We need a seal between a cast cable hood and the side of a robot's elbow. Coolant mist and splash must stay out of the cable opening.

All sizes are from the centre of the joint. The elbow has a machined round face, 124 mm in diameter, with an opening 40 mm wide and 44 high, corners 10. The hood's machined foot covers everything within 54 mm of the centre, except its own opening, 40 wide and 76 high with 12 mm corners. Four M5 screws cross the joint at (±28, ±15) and pull the hood on; they pass from the wet side of neither part, but their holes are open to the elbow's inside.

The joint is static and carries no pressure. It is opened only for cable repairs. The gap left for the seal, when tightened, is 0.85 mm. Yearly need: 300.

Two machined faces and no pressure need only a flat gasket. I cut it from 1 mm nitrile sheet, which withstands oil and coolant; closing to 0.85 mm squeezes it by 15 %.

The hood's opening decides the outside. Its corners reach 39.2 mm from the centre, so a disc of 94 mm diameter leaves at least 7.8 mm of rubber clamped between both faces all round. The disc stays inside the hood's foot, so no edge shows.

The inside follows the elbow's smaller opening, 40 × 44 mm with 10 mm corners, and leaves the cables' way free. The four screws go through 5.5 mm holes in the rubber, with 5.5 mm left toward the opening and 12 mm toward the outside. The seal line therefore runs outside the screws, and water can't reach their holes. The screws also hold the gasket in place during assembly.

The part in build123d (millimetres):

```python
"""Hood gasket."""

import math
from typing import NamedTuple
from build123d import *

SHOULDER_X, SHOULDER_Z = 190, 430
ARM_LENGTH = 608
ELBOW_RISE = 177
ELBOW_Z = SHOULDER_Z + ARM_LENGTH
ELBOW = Pos(SHOULDER_X, 0, ELBOW_Z)
GASKET = 1.0
PITCH = {3: 0.5, 4: 0.7, 5: 0.8, 6: 1, 8: 1.25, 10: 1.5, 12: 1.75}
TAP_DRILL = {3: 2.5, 4: 3.3, 5: 4.2, 6: 5, 8: 6.8, 10: 8.5, 12: 10.2}
CLEARANCE = {3: 3.4, 4: 4.5, 5: 5.5, 6: 6.6, 8: 9, 10: 11, 12: 13.5}
COUNTERBORE = {3: 6.5, 4: 8, 5: 10, 6: 11, 8: 15, 10: 18}
WAYS = {"up": ((1, 0, 0), (0, 0, 1)), "down": ((1, 0, 0), (0, 0, -1)), "near": ((1, 0, 0), (0, -1, 0)),
        "far": ((1, 0, 0), (0, 1, 0)), "front": ((0, 1, 0), (1, 0, 0)), "rear": ((0, 1, 0), (-1, 0, 0))}


def facing(way, x=0, y=0, z=0):
    return Plane((x, y, z), *WAYS[way])


def shifted(at, u=0, v=0, w=0):
    return Plane(at.from_local_coords((u, v, w)), at.x_dir, at.z_dir)


def flipped(at):
    return Plane(at.origin, at.x_dir, -at.z_dir)


def corners(u, v):
    return [(u, v), (-u, v), (-u, -v), (u, -v)]


def bevelled(profile):
    """(r, z) or (r, z, chamfer) corners to a plain outline."""
    out = []
    for k, (r, z, *edge) in enumerate(profile):
        for other in (profile[k - 1], profile[(k + 1) % len(profile)]) if edge else ():
            f = edge[0] / math.dist(other[:2], (r, z))
            out.append((r + (other[0] - r) * f, z + (other[1] - z) * f))
        out += [] if edge else [(r, z)]
    return out


def turned(profile, at=Plane.XY):
    face = Face(Wire.make_polygon([(r, 0, z) for r, z in bevelled(profile)]))
    return at.location * Solid.revolve(face, 360, Axis.Z)


def outline(points):
    """A face through (u, v) or (u, v, radius) corners."""
    with BuildSketch() as sketch:
        area = sum(a[0] * b[1] - a[1] * b[0] for a, b in zip(points, [*points[1:], points[0]]))
        Polygon(*[p[:2] for p in (points if area > 0 else points[::-1])], align=None)
        for u, v, *radius in points:
            if radius and radius[0]:
                fillet(sketch.vertices().sort_by_distance((u, v, 0))[0], radius[0])
    return sketch.face()


def oblong(u0, u1, v0, v1, r=0):
    return outline([(u0, v0, r), (u1, v0, r), (u1, v1, r), (u0, v1, r)])


class Holes(NamedTuple):
    """Drilled, tapped, reamed or flat-bottomed holes; high: what stands above the plane is drilled too; fine: a fine pitch; way: the drill goes on to this depth."""
    name: str
    at: Plane
    points: list
    d: float
    depth: float
    kind: str = "drill"
    blind: bool = False
    high: float = 0
    fine: float = 0
    way: float = 0

    @property
    def pitch(self):
        return self.fine or PITCH[self.d]

    @property
    def drilled(self):
        """The drill's diameter, and its depth at full diameter."""
        if self.kind == "tap":
            return self.d - self.fine if self.fine else TAP_DRILL[self.d], self.way or self.depth + (2.5 * self.pitch if self.blind else 0)
        return (round(self.d - 0.2, 1), self.depth + 0.6 * self.blind) if self.kind == "ream" else (self.d, self.depth)

    def solids(self):
        (d, deep), top = self.drilled, self.high + 0.2
        profile = [(0, top), (self.d / 2, top), (self.d / 2, -self.depth)]
        if self.blind and self.kind != "flat":
            profile += [(d / 2, -self.depth), (d / 2, -deep)] * (deep > self.depth) + [(0, -deep - 0.3 * d)]
        else:
            profile.append((0, -self.depth))
        return [turned(profile, shifted(self.at, *p)) for p in self.points]


class Screws(NamedTuple):
    """ISO 4762 screws whose heads bear on the plane and draw grip mm of work down."""
    name: str
    link: Location
    at: Plane
    points: list
    m: int
    length: float
    grip: float

    def taps(self, through=0):
        depth = through or math.ceil(self.length - self.grip + 2 * PITCH[self.m])
        return Holes(self.name, self.at.offset(-self.grip), self.points, self.m, depth, "tap", not through)

    def holes(self, at=None, high=0):
        return Holes(self.name, at or self.at, self.points, CLEARANCE[self.m], self.grip + 0.5, high=high)

    def holes_from_joint(self, at=None):
        """The same holes, drilled from the joint face."""
        return Holes(self.name, flipped((at or self.at).offset(-self.grip)), [(u, -v) for u, v in self.points], CLEARANCE[self.m], self.grip + 0.5)

    def counterbores(self, deep, at=None, d=0):
        return Holes(self.name + " head", (at or self.at).offset(deep), self.points, d or COUNTERBORE[self.m], deep, "flat", True)

    def places(self):
        return [self.link * shifted(self.at, *p).location for p in self.points]


def machine(cuts):
    """Takes the features off the part that is being built."""
    for cut in cuts:
        add(cut.solids(), mode=Mode.SUBTRACT)


HOOD_X = 80
HOOD_Y = -72
HOOD_SEAT = facing("near", HOOD_X, HOOD_Y, ELBOW_RISE)
HOOD_OPENING = (-20, 20, -22, 22, 10)
HOOD_SCREWS = Screws("Hood screw", ELBOW, flipped(HOOD_SEAT).offset(14), corners(28, 15), 5, 25, 14)


def gasket_blank(outer, opening, *screws, hole=0):
    """Each screw passes through the gasket's land, so that none leads past it"""
    with BuildSketch() as blank:
        add(outer)
        add(opening, mode=Mode.SUBTRACT)
        for group in screws:
            with Locations(*group.points):
                Circle((hole or CLEARANCE[group.m]) / 2, mode=Mode.SUBTRACT)
    return blank.face()


def hood_gasket_blank():
    return gasket_blank(Face(Wire.make_circle(47)), oblong(*HOOD_OPENING), HOOD_SCREWS)


blank = hood_gasket_blank()
thick = GASKET
cuts = ()
ports = ()

with BuildPart() as plate:
    extrude(blank, thick, dir=(0, 0, 1))
    machine(cuts)
    for port in ports:
        with Locations(*port.points):
            Hole(port.d / 2)

result = plate.part
```
